Crews open and close this screw closure by gloved hand at every refill of a spraying drone. It fits a plastic neck with an external M90 x 3 thread. Measured down from the neck's rim, the thread runs to 10 mm, and a 98 mm flange lies at 14 mm. The rim seals on a ring from 83 to 86 mm in diameter, against a rubber gasket 91.2 mm across and 2 mm thick, squeezed to 1.7 mm. The gasket must stay in the closure when it comes off. A breather valve with an M12 x 1.5 thread, 9 mm long, and an 18 mm flange goes in the middle, on top. Crop chemicals, sun and rain act on it. 120 are needed a year.

HDPE stands up to the chemicals, and turning from bar avoids a thread mould for 120 pieces. The bar must be a UV-stabilised grade, as plain HDPE turns brittle in the sun.

The inside is 14 mm deep. On a gasket squeezed to 1.7 mm, the mouth stops 1.7 mm above the neck's flange, so the gasket always seats first. The thread fills the first 10 mm and engages the neck for about 7.7 mm, some two and a half turns.

Behind it, a relief 91.4 mm wide and 4 mm high lets the tool run out and holds the gasket, which snaps in past the narrower thread.

The cap is 28 mm high, and its roof is 14 mm thick: enough for the whole breather thread, and more height to grip. Sixteen flutes, 1.5 mm deep in the 99 mm outside, give wet gloves a hold. They leave 2.3 mm of wall at the relief.

The part in CadQuery (millimetres):

```python
"""Filler cap."""

import cadquery as cq

LEAD_IN = 0.5
NECK_THREAD = 90
GASKET_D = 91.2
RELIEF = 4
CAP_D = 99
CAP_DEPTH = 14
FILLER_CAP_H = 28
FLUTES = 16
FLUTE_D = 12
FLUTE_DEEP = 1.5
VENT_THREAD = 12


def section(points):
    """Half the section of a round piece, from radii and heights."""
    return cq.Workplane("XZ").polyline(points).close()


def cap_profile(height, opening, floor):
    t, r = NECK_THREAD / 2, CAP_D / 2
    return [(t + LEAD_IN, 0), (r, 0), (r, height - 3), (r - 3, height), (opening / 2, height), (opening / 2, floor), (GASKET_D / 2 + 0.1, floor),
            (GASKET_D / 2 + 0.1, CAP_DEPTH - RELIEF), (t, CAP_DEPTH - RELIEF), (t, LEAD_IN)]


def tank_cap(height, opening, floor):
    """A fluted screw cap, its mouth on z = 0, with a hole in the middle."""
    flutes = (
        cq.Workplane("XY")
        .polarArray(CAP_D / 2 + FLUTE_D / 2 - FLUTE_DEEP, 0, 360, FLUTES)
        .circle(FLUTE_D / 2)
        .extrude(height)
    )
    return section(cap_profile(height, opening, floor)).revolve(360, (0, 0, 0), (0, 1, 0)).cut(flutes)


result = tank_cap(FILLER_CAP_H, VENT_THREAD, CAP_DEPTH)
```
